- Locks a folding drone arm straight. The user slides it over the closed hinge and fastens it by hand, in wet gloves.
- Datum: the split between the hinge halves, on the arm's axis.
- Inboard half: 40 mm cylinder, with an M44 × 1.5 external thread from 16 to 26 mm inboard.
- Outboard half: 40 mm collar up to 15 mm outboard, then a 38 mm barrel. A rivet head begins at 69.7 mm and ends the free length.
- Drawn back, the sleeve must leave the collar free so that the arm can fold.
- A rotor 320 mm outboard lifts with up to 147 N: 47 N m at the split.
- Must not shake loose; a 38 × 1.5 mm O-ring may run on the barrel.
- Spray, grit and daily rinsing. 1,600 a year.

The sleeve has to bridge the split, pull it shut and still park in 54.7 mm of barrel. I make it 47 mm long, turned from 6061 with the flutes milled.

Locked, it reaches from 25 mm inboard to 22 mm outboard. Nine millimetres of thread, six turns, draw it home. A 40.1 mm bore then covers 13 mm of the inboard half and the whole collar. A 38.2 mm lip at the tail bears on the collar's end and pulls the faces together.

The weakest section is the thread relief, 44.4 mm inside and 48.4 mm across the flutes. If the sleeve took all the bending, 147 N × 336 mm / 3,250 mm³ = 15 MPa.

The O-ring sits in a groove in the lip, squeezed by 20%, and its drag resists loosening. Ten flutes, 0.8 mm deep, give wet gloves a grip on the 50 mm front; the tail is 46 mm.

The part in OpenSCAD (millimetres):

```openscad
// Lock sleeve, along Z from its threaded end at Z = 0 to its tail outboard; when locked, the hinge's split lies at Z = 25.

$fn = 180;

EDGE = 0.5; // lead-in chamfers
HINGE_D = 40;
BARREL_D = 38;
LOCK_D = 44;
SLEEVE_D = 50;
SLEEVE_L = 47;
SLEEVE_TAIL_D = 46;
SLEEVE_GRIP_L = 34;
SLEEVE_PLAY = 0.1;
SLEEVE_LIP = 7;
SLEEVE_THREAD = 9;
SLEEVE_RELIEF = 3;
FLUTES = 10;
FLUTE_D = 13;
FLUTE_DEPTH = 0.8;
RING_GROOVE_D = 40.4;
RING_GROOVE_W = 2;
RING_AT = SLEEVE_L - SLEEVE_LIP / 2;

SLEEVE_BORE = HINGE_D + SLEEVE_PLAY;
LIP_BORE = BARREL_D + 2 * SLEEVE_PLAY;
SLEEVE_FRONT = [
    [SLEEVE_D / 2, SLEEVE_GRIP_L - 2],
    [SLEEVE_D / 2, 1],
    [SLEEVE_D / 2 - 1, 0]
];
SLEEVE_TAIL = [
    [SLEEVE_TAIL_D / 2 - 1, SLEEVE_L],
    [SLEEVE_TAIL_D / 2, SLEEVE_L - 1],
    [SLEEVE_TAIL_D / 2, SLEEVE_GRIP_L]
];
SLEEVE_STEP = SLEEVE_THREAD + SLEEVE_RELIEF;
SLEEVE_INSIDE = [
    [SLEEVE_BORE / 2 + EDGE, SLEEVE_STEP],
    [SLEEVE_BORE / 2, SLEEVE_STEP + EDGE],
    [SLEEVE_BORE / 2, SLEEVE_L - SLEEVE_LIP],
    [LIP_BORE / 2, SLEEVE_L - SLEEVE_LIP],
    [LIP_BORE / 2, SLEEVE_L]
];
RELIEF_D = LOCK_D + 0.4;
FLUTE_AT = (SLEEVE_D + FLUTE_D) / 2 - FLUTE_DEPTH;

thread = [
    [LOCK_D / 2, 0],
    [LOCK_D / 2, SLEEVE_THREAD],
    [RELIEF_D / 2, SLEEVE_THREAD],
    [RELIEF_D / 2, SLEEVE_STEP]
];

module sleeve() {
    difference() {
        rotate_extrude()
            polygon(concat(thread, SLEEVE_INSIDE, SLEEVE_TAIL, SLEEVE_FRONT));
        translate([0, 0, RING_AT])
            cylinder(d = RING_GROOVE_D, h = RING_GROOVE_W, center = true);
        for (i = [0 : FLUTES - 1])
            rotate([0, 0, i * 360 / FLUTES])
                translate([FLUTE_AT, 0, 0])
                    cylinder(d = FLUTE_D, h = SLEEVE_L);
    }
}

sleeve();
```
